Please design the lid of a steel terminal box that sits in a cable tray. The box's rim is 520 x 107 mm outside and 16 mm wide, under a 2 mm rubber gasket. It has twelve M4 threads: two rows of six, 100 mm apart along the box, 44.5 mm either side of its centre line.

A plastic cable chain 105 mm wide runs lengthwise above, its underside 39 mm over the gasket. The long upper run sags, and will come down on the lid and slide along it at up to 20 m/min, in both directions. It must not catch on screw heads (2.2 mm high) or on any edge. There is 100 mm of free room beyond each end of the box.

Dust must stay out, and electricians open the box by hand. 60 a year.

The chain is what makes this more than a flat cover. Separate runners would be extra pieces with fastenings of their own, so I fold the runners from the lid itself.

The lid is 2 mm DC01, laser cut and bent. It stays flat over the gasket and for about 8 mm past each end of the box. There it rises at 30 degrees to a flat about 38 mm long and 10 mm higher, then slopes down again. The chain rides on these two flats, 7.8 mm above the screw heads. The ramps lead it on from either side, and the cut ends lie low, where it can't catch them. All bends have a 4 mm inside radius.

Twelve 4.5 mm holes match the rim, and at 100 mm pitch they press the gasket evenly. The cut edges are broken by 0.3 mm for the electricians' hands, and the corners are rounded to 2 mm.

The part in CadQuery (millimetres):

```python
"""Box lid. Each end is folded into a skid. The cable chain's upper run sags onto them, and glides clear of the screw heads and the cut edges."""

import math
import cadquery as cq

BED_W = 2140
SIDE = BED_W / 2
SHEET = 2
PANEL_BEND = 4
EDGE_BREAK = 0.3  # on the cut edges, which a hand meets
TRAY_W = 125
BOX_X = (2650, 3170)
BOX_Y = (SIDE + 10, SIDE + TRAY_W - 8)
BOX_SCREW_IN = 9
SKID_OUT, SKID_H, SKID_L, SKID_ANGLE = 10, 10, 40, 30  # the lid's skids for the cable chain, which runs along x: start beyond the box, height, flat top and ramps
CLEAR = {3: 3.4, 4: 4.5, 5: 5.5, 6: 6.6, 8: 9, 10: 11, 12: 13.5}

LID_SIZE = (BOX_X[1] - BOX_X[0], BOX_Y[1] - BOX_Y[0])

foot, ramp = LID_SIZE[0] / 2 + SKID_OUT, SKID_H / math.tan(math.radians(SKID_ANGLE))
skid = [(foot, 0), (foot + ramp, SKID_H), (foot + ramp + SKID_L, SKID_H), (foot + 2 * ramp + SKID_L, 0)]

# the sheet's upper side, mitred at the bends and square at the end
slope = math.radians(SKID_ANGLE)
mitre = SHEET * math.tan(slope / 2)
upper = [
    (skid[0][0] - mitre, SHEET),
    (skid[1][0] - mitre, SKID_H + SHEET),
    (skid[2][0] + mitre, SKID_H + SHEET),
    (skid[3][0] + SHEET * math.sin(slope), SHEET * math.cos(slope)),
]
outline = [(-x, z) for x, z in skid[::-1]] + skid + upper[::-1] + [(-x, z) for x, z in upper]


def bends(*heights):
    """Picks the bend edges at these heights, without the sheet's ends."""
    return lambda e: abs(e.Center().x) < skid[2][0] + SHEET and round(e.Center().z, 3) in heights


part = cq.Workplane("XZ").polyline(outline).close().extrude(LID_SIZE[1] / 2, both=True)
part = part.edges("|Y").filter(bends(0, SKID_H + SHEET)).fillet(PANEL_BEND + SHEET)
part = part.edges("|Y").filter(bends(SHEET, SKID_H)).fillet(PANEL_BEND)
part = part.faces("<X or >X").edges("not |Y").fillet(SHEET)

# the cut edges on both sides of the sheet: all but those across its thickness and the bend lines
part = part.edges().filter(lambda e: round(e.Length(), 3) not in (SHEET, LID_SIZE[1])).chamfer(EDGE_BREAK)

result = (
    part.copyWorkplane(cq.Workplane("XY", origin=(0, 0, SHEET)))
    .rarray(100, LID_SIZE[1] - 2 * BOX_SCREW_IN, 6, 2)
    .hole(CLEAR[4], SHEET)
)
```
